Dishes in an oven stand on a row of 20 of these, so 2,000,000 are needed a year. Each one lies on three parallel 5 mm round steel bars in one plane, with centre lines 202.5 mm apart, and is fixed to all three; it must not stick out past the outer faces of the end bars, which are 410 mm apart. A loaded dish spreads about 9 N over one span, at up to 300 °C. Hands and enamel touch the ends.

Two million a year calls for the plainest possible piece: straight wire, cut from coil to one length, with no bends and no left or right hand.

Each span carries 9 × 202.5 / 8 = 228 N·mm. At 2.7 mm diameter that is 118 MPa in S355-grade steel, which I count on for about 240 MPa when hot. A 2 mm wire would see 290 MPa. The sag is under 2 mm.

The wire is resistance welded at each crossing and sinks about 0.4 mm into the bars. I make it 410 mm long, flush with the outer faces. That leaves 2.5 mm of wire beyond the centre of each end crossing, so the weld doesn't sit on the cut edge. Both ends have a 0.3 mm chamfer against scratches. Chrome plating comes after welding, so it covers the cut ends too.

CAD program (FreeCAD, mm):

```python
"""Grid wire. Runs on past its end welds, to the outer faces of the end bars."""

import FreeCAD as App
import Part
from FreeCAD import Vector

DEPTH = 410
WIRE_D = 2.7
WIRE_CHAMFER = 0.3

# Two halves, meeting at the middle of the wire
front = Part.makeCylinder(WIRE_D / 2, DEPTH / 2, Vector(0, 0, 0), Vector(0, -1, 0))
back = Part.makeCylinder(WIRE_D / 2, DEPTH / 2, Vector(0, 0, 0), Vector(0, 1, 0))
wire = front.fuse(back).Solids[0]

# The rims of the two end faces
end_edges = [
    e for e in wire.Edges
    if abs(abs(e.CenterOfMass.y) - DEPTH / 2) < 0.001
]
result = wire.makeChamfer(WIRE_CHAMFER, end_edges)

Part.show(result)
```
